The right hand of an android is shaken by guests. Its hard palm needs a soft cover that stays put.

Origin: the wrist axis. x points to the thumb, y to the palm's side, z up the arm.

- Palm: from z = −14.5 down to the knuckles at z = −84. It will be cut back wherever you cover it.
- Finished hand: 44 × 32 mm at the wrist, 69 × 29 at z = −48 and 69 × 24 at z = −68.
- Fingers turn at z = −84, with a radius of 7.6 mm. The thumb turns about x = 30, y = 5, z = −40, with a radius of 9.5 mm, and folds up to 80 degrees across the palm's face. Both stay bare.
- Wrist: a fork, 34.2 mm wide over its screws, holds the palm. A servo, 20 mm thick in y and 23 wide, stands between its arms. The hand bends 30 degrees both ways about it.
- Forearm's cover: ends at z = 4.
- 40 a year.

A glove that is pulled on would creep as hands are shaken. So silicone is pressed straight over the printed palm, which goes into the mould as an insert. The palm is fully cured and primed first, as silicone doesn't bond to bare resin. The silicone is a grade that sets at room temperature, as a hot mould would soften the palm.

The cover is 2 mm thick over the palm. It stops at z = −71, and also leaves the thumb's path bare: 16 mm round its pivot, and 12.5 mm to either side of the thumb's middle as it folds. On the palm's face that bares the thumb's half, at z = −45 as far as x = −3, so guests still feel hard resin there. These bare rims give the mould hard resin to shut on, and keep silicone out of the moving joints.

Above z = −14.5 there is no palm behind it. There the cover becomes a free collar up to z = 1, 2.4 to 3.3 mm thick at the middle of front and back, 4 mm or more at the middle of the sides and thinner toward the pocket's corners, and hides the wrist. Its inner pocket is 35 mm wide for the fork. In the middle it is 25.4 mm deep: at 30 degrees of bend the servo's side leans out to 12.1 mm at the collar's edge, and the pocket gives 12.7 mm.

A collar up to z = 3 would hide more, but the servo leans out to 13.3 mm there, and the pocket would have to be 27.8 mm deep. At x = ±11 on the back of the hand, that would leave only 0.1 to 0.3 mm of silicone at z = −14.5, which would fill badly and tear. With the lower collar, the corners of the pocket's deep middle keep 1.2 mm or more. The price is a gap of 3 mm to the forearm's cover, instead of 1 mm.

The model, in CadQuery:

```python
"""Hand skin right."""

import math
from functools import cache
from itertools import accumulate
import cadquery as cq


def flowing(rows):
    """A function from 0..1 to a row, on curves that pass through the rows and never overshoot them."""
    steps = [math.hypot(b[0] - a[0], max(abs(v - u) for u, v in zip(a[1:5], b[1:5]))) for a, b in zip(rows, rows[1:])]
    rates = [[(v - u) / h for u, v in zip(a, b)] for a, b, h in zip(rows, rows[1:], steps)]
    slopes = [rates[0], *([2 * p * q / (p + q) if p * q > 0 else 0 for p, q in zip(a, b)] for a, b in zip(rates, rates[1:])), rates[-1]]
    starts = [0, *accumulate(steps)]

    def row(f):
        k = max([0, *(i for i in range(len(steps)) if starts[i] <= f * starts[-1])])
        h = steps[k]
        t = (f * starts[-1] - starts[k]) / h
        return [(1 + 2 * t) * (1 - t) ** 2 * a + t * (1 - t) ** 2 * h * p + t * t * (3 - 2 * t) * b + t * t * (t - 1) * h * q for a, b, p, q in zip(rows[k], rows[k + 1], slopes[k], slopes[k + 1])]

    return row


def surface(rows):
    """Points of a body through rows (z, x0, x1, y0, y1, fullness): f runs up it, t round it from the front (0) to the back (1 or -1)."""
    row = cache(flowing(rows))

    def point(f, t, inset=0):
        if inset:
            normal = (point(f, t + 0.004) - point(f, t - 0.004)).cross(point(f + 0.006, t) - point(f - 0.006, t)).normalized()
            return point(f, t) - normal * inset
        z, x0, x1, y0, y1, n = row(f)
        turn = math.pi * t
        u, v = math.sin(turn), -math.cos(turn)
        r = (abs(u) ** n + abs(v) ** n) ** (-1 / n)
        return cq.Vector((x0 + x1 + (x1 - x0) * u * r) / 2, (y0 + y1 + (y1 - y0) * v * r) / 2, z)

    return point


def sculpt(rows, inset=0, levels=24, around=10):
    """The loft through rows, set in by inset along its normals."""
    point, wires = surface(rows), []
    for k in range(levels):
        f = k / (levels - 1)
        ring = [point(f, j / around, inset) for j in range(-around, around)]
        if k in (0, levels - 1):
            level = sum(p.z for p in ring) / len(ring)
            ring = [cq.Vector(p.x, p.y, level) for p in ring]
        ring += ring[:2]
        back, front = ((ring[j + 1] - ring[j - 1]) * (2 / 3) - (ring[(j + 2) % (2 * around)] - ring[j - 2]) * (1 / 12) for j in (2 * around, around))
        halves = ((ring[: around + 1], (back, front)), (ring[around:-1], (front, back)))
        wires.append(cq.Wire.assembleEdges([cq.Edge.makeSpline(points, tangents=ways, parameters=list(range(around + 1)), scale=False) for points, ways in halves]))
    return cq.Workplane(obj=cq.Solid.makeLoft(wires))


HAND_ROWS = (  # the left hand about the wrist: palm toward +y, thumb toward -x
    (-84, -34, 33, -9.5, 9.5, 3.6), (-68, -35, 34, -12, 12, 3.2), (-48, -36, 33, -13.5, 15.5, 2.8), (-30, -31, 28, -14.5, 16, 2.6),
    (-16, -24.5, 23.5, -15, 15.5, 2.5), (-6, -22, 22, -15.5, 15.5, 2.5), (0, -22, 22, -16, 16, 2.5), (5, -21, 21, -15.2, 15.2, 2.5),
)
SKIN_T = 2
FORK_WEB = -14.5
THUMB_RIM, HAND_SKIN_Z = (16, 12.5), (-71, 1)
WRIST_POCKET = [(12.4, -12.7), (13, -10.5), (17.5, -9), (17.5, 9), (13, 10.5), (12.4, 12.7)]  # clears the bent servo, and leaves 1.2 of silicone at the corners


def hand_body(inset=0):
    return sculpt(HAND_ROWS, inset, levels=22)


def thumb_sweep(r, half):
    return (
        cq.Workplane("YZ")
        .polyline([(0, 0), (0, -60), (60, -10)])
        .close()
        .offset2D(r)
        .extrude(half, both=True)
        .rotate((0, 0, 0), (0, 0, 1), -50)
        .rotate((0, 0, 0), (0, 1, 0), 24)
        .rotate((0, 0, 0), (1, 0, 0), 2)
        .translate((-30, 5, -40))
    )


def wrist_pocket():
    return (
        cq.Workplane("XY")
        .workplane(offset=FORK_WEB)
        .polyline(WRIST_POCKET + [(-x, y) for x, y in reversed(WRIST_POCKET)])
        .close()
        .extrude(20 - FORK_WEB)
        .edges("|Z exc (>X or <X or >Y or <Y)")
        .fillet(1)
        .edges("|Z and (>X or <X or >Y or <Y)")
        .fillet(2)
    )


def skinned():
    """Where the palm is covered: rims at the knuckles and round the thumb stay bare, for the mould to shut on."""
    low, high = HAND_SKIN_Z
    return cq.Workplane("XY").workplane(offset=low).rect(100, 60).extrude(high - low).cut(thumb_sweep(*THUMB_RIM))


def make_hand_skin_left():
    below_web = cq.Workplane("XY").workplane(offset=FORK_WEB).rect(200, 200).extrude(-200)
    return (
        hand_body()
        .intersect(skinned())
        .cut(hand_body(SKIN_T).intersect(below_web))
        .cut(wrist_pocket())
    )


result = make_hand_skin_left().mirror("YZ")
```
